A wheeled medical cart is lifted on to its feet by cams on a cross shaft. This part carries one end of that shaft below the frame's cross beam.

- Shaft: 24 mm, in a bought flanged bush of 27 mm outside; its flange is 32 mm across and 1.5 mm thick.
- Beam: steel square tube, 40 × 40 × 2 mm. Its centre is 116 mm above the shaft's axis, and its open end is to be closed by this part.
- The cam turns beside it. The cam's face is 12 mm outside the beam's end.
- Load from the shaft: 2 kN upward and 0.4 kN fore and aft.
- The two bushes, at opposite ends of the beam, must be in line.
- The finished frame is coated and cured in an oven, so no cavity may be sealed.
- 60 a year.

The part has to hang a bush below a tube and close that tube, within 12 mm of width. A flat plate does both. It is laser cut from 10 mm S235 and welded over the beam's end. With the bush's 1.5 mm flange, that leaves 0.5 mm to the cam.

The plate is 52 mm wide, so 6 mm stands out on each side of the tube, and above it, for a fillet weld. It ends 26 mm below the shaft's axis, with 25 mm corners, which leaves 12.5 mm round the bush.

Stress is low: 2,000 N on the bush's seat of 27 × 10 mm² is 7 MPa. The fore-and-aft load bends the plate at the beam's underside, with 400 × 96 / 4,507 = 9 MPa.

Welding pulls plates out of line, so the laser cuts the seat's hole at only 23 mm, and it is bored to 27 mm afterwards, through both hangers in one set-up. The program shows it bored. A 14 mm hole at the beam's centre lets air out in the oven.

CAD program (CadQuery, mm):

```python
"""Rocker hanger. It caps an end of the cross beam, and carries the cams' shaft right beside a cam. Drawn flat: the shaft's axis is the origin, and y points up."""

import cadquery as cq

TUBE = 40
MID_RAIL_Z = 516
ROCKER_Z = 380
ROCKER_D = 24

BRACKET = 10
BUSH_D = ROCKER_D + 3

hanger = (
    cq.Workplane("XY", origin=(0, -26, 0))
    .box(52, MID_RAIL_Z - ROCKER_Z + 6 + 26, BRACKET, centered=(True, False, False))
    .edges("|Z and <Y").fillet(25)
    .edges("|Z and >Y").fillet(4)
    .faces(">Z").workplane(origin=(0, 0, 0))
    .pushPoints([(0, 0)]).hole(BUSH_D)
    .pushPoints([(0, MID_RAIL_Z - TUBE / 2 - ROCKER_Z)]).hole(14)  # it vents the beam
)

result = hanger
```
